A small magnifier, under 20 g and about 29 mm out on a 2.5 mm bronze wire, swings over a theodolite's scale by finger and must stay where it is left; this piece joins the wire to the pivot. The pivot is a bronze pin 3.95 mm thick rising 5.2 mm from its shoulder, which is the datum: a rubber ring, 7 mm outside and 4 mm inside, lies on the shoulder squeezed to 1.2 mm, and a screw head 5 mm across closes the pin's top. The wire points straight out from the pivot, its centre 3.2 mm up and its end 3 mm from the pivot's centre; 200 are needed a year, for use outdoors.

The rubber ring supplies the friction, so this piece has to cover it and keep it squeezed. I make the eye 7 mm across, the ring's own size, and 4 mm thick. That fills the height between the squeezed ring and the pin's top, where the screw head holds it. The 4 mm bore leaves 0.05 mm of play on the pin.

A lug 4 mm wide reaches 7.5 mm from the centre. It has a 2.6 mm socket, 4.5 mm deep, into which the wire is soft-soldered. That leaves 0.7 mm of brass all round the wire, and 1 mm between the socket and the bore, so solder can't run into the bearing.

Outline and bore are milled from a brass block in one set-up, with 2.2 mm radii where the lug meets the eye. The socket is drilled short in a jig, then taken to depth with a flat-ended cutter: a common drill's point, 0.8 mm long, would leave only 0.2 mm to the bore. The piece is blacked.

The part in CadQuery (millimetres):

```python
"""Reader eye. z = 0 is its underside, 1.2 mm above the pin's shoulder."""

import cadquery as cq

SEAM = 0.1  # soldered seats, on the diameter
WIRE_D = 2.5
EYE_D = 7
EYE_BORE = 4
EYE_T = 4
EYE_LUG = 7.5
ARM_START = 3

eye = (
    cq.Workplane("XY")
    .circle(EYE_D / 2)
    .extrude(EYE_T)
    .union(cq.Workplane("XY").box(EYE_LUG, EYE_T, EYE_T, centered=(False, True, False)))
    .edges("|Z")
    .edges("<X")
    .fillet(2.2)  # round inside corners
    .faces(">Z")
    .workplane(origin=(0, 0, 0))
    .hole(EYE_BORE)
)

arm_seat = (
    cq.Workplane("YZ", origin=(ARM_START, 0, EYE_T / 2))
    .circle((WIRE_D + SEAM) / 2)
    .extrude(EYE_LUG)
)

result = eye.cut(arm_seat)
```
